- Connects a vacuum hose of 6, 8 or 10 mm bore to the port of a single-use filter.
- The port, measured from its tip: 7.6 mm across, widening 1.7° a side, 12 mm long to the wall behind; its first 0.6 mm is a lead-in. A groove 0.25 mm deep starts 9 mm from the tip and runs out over 2.5 mm. Port material: HDPE.
- Pushed on by hand, in any rotation, without tools.
- Airtight at up to 100 kPa of vacuum.
- Pulling the hose off may take 70 N; the connector must stay on the port.
- The air passage should be 3 mm or more throughout.
- Room: 33 mm beyond the port's tip, 18 mm across.
- Used once, at 4 to 40 °C, after irradiation. Yearly need: 500,000.

Sealing and holding are kept apart along the port. Near the tip a smooth band, 0.1 mm tight, grips the taper over 2.4 mm. At the mouth, four slits 6.5 mm long make spring fingers, whose hooks drop 0.2 mm into the groove. I expect the snap to hold about 115 N against the hose's 70 N, to be tested.

HDPE lets the fingers spread and the barbs strip from the mould. Three barbs, 11.6, 9.6 and 7.6 mm across, stretch their hoses by 16 to 27%. They stand only 0.2 mm proud, so the part is moulded upright and pushed out once the core pin has drawn. The pin spreads the fingers by 0.23 mm a side as it draws, so the cuff's outside is formed by two slides that open first. No mould seam then runs along the hose seat, where it would leak.

The bore narrows from the cuff to 3.4 mm at the nozzle, which lets the pin draw. The connector covers 11 mm of the port and reaches 25 mm beyond its tip.

CAD program (FreeCAD, mm):

```python
"""Hose connector, nozzle up. Heights are from the cuff's mouth; the port's tip lies at 11."""

import math

import FreeCAD as App
import Part
from FreeCAD import Vector

slide_draft = 0.6
port_d = 7.6
port_taper = 1.7
catch = 0.25
catch_at = 9
barbs, barb_h, barb_neck, step_l = (11.6, 9.6, 7.6), 0.2, 3, 8  # crests about 1.2 x the hose's bore
nozzle_tip, nozzle_bore = 5.8, 3.4
cuff_d, cuff_h = 12.4, 12
seat_l, seat_band, seat_press, seat_play = 11, 3, 0.1, 0.03
fingers, finger_l, finger_bite, slit_w = 4, 6.5, 0.2, 1
connector_l = cuff_h + len(barbs) * step_l


def slope(degrees):
    return math.tan(math.radians(degrees))


def port_radius(length):
    """The port's taper at this length from its tip."""
    return port_d / 2 + length * slope(port_taper)


hook_z, band_z = seat_l - catch_at - catch, seat_l - seat_band
relief_r, guide_r = (port_radius(length) + seat_play for length in (catch_at, seat_band + 0.3))
hook_r = port_radius(catch_at) - finger_bite
band_r, floor_r = (port_radius(seat_l - z) - seat_press / 2 for z in (band_z, cuff_h))
steps = []
for k, crest in enumerate(barbs):
    z, neck = cuff_h + 1 + k * step_l, crest / 2 - barb_h
    steps += [(neck + 0.05, z), (neck, z + barb_neck), (crest / 2, z + barb_neck + barb_h)]

# inside: lead-in, hook, guide, sealing band, bore
socket = [(hook_r + 0.5, 0), (hook_r, hook_z - 0.3), (hook_r, hook_z), (relief_r, hook_z + catch), (guide_r, band_z - 0.3),
          (band_r, band_z), (floor_r, cuff_h), (nozzle_bore / 2, connector_l)]
outline = [*reversed(socket), (cuff_d / 2, 0), (cuff_d / 2 - 0.15, cuff_h), *steps, (nozzle_tip / 2, connector_l)]
points = [Vector(r, 0, z) for r, z in outline]
profile = Part.Face(Part.makePolygon(points + points[:1]))
connector = profile.revolve(Vector(0, 0, 0), Vector(0, 0, 1), 360)

# slits make spring fingers of the cuff's mouth
slit_r = cuff_d / 2 - 1
inset = finger_l * slope(slide_draft)
slit = Part.makeWedge(slit_r - 2, 0, -slit_w / 2, -slit_w / 2 + inset, slit_r - 2 + inset,
                      slit_r + 2, finger_l, slit_w / 2, slit_w / 2 - inset, slit_r + 2 - inset)
slit.rotate(Vector(0, 0, 0), Vector(1, 0, 0), 90)  # the wedge narrows along y: stand it up
slits = [slit.rotated(Vector(0, 0, 0), Vector(0, 0, 1), 45 + i * 360 / fingers) for i in range(fingers)]
connector = connector.cut(slits)

result = connector
Part.show(result)
```
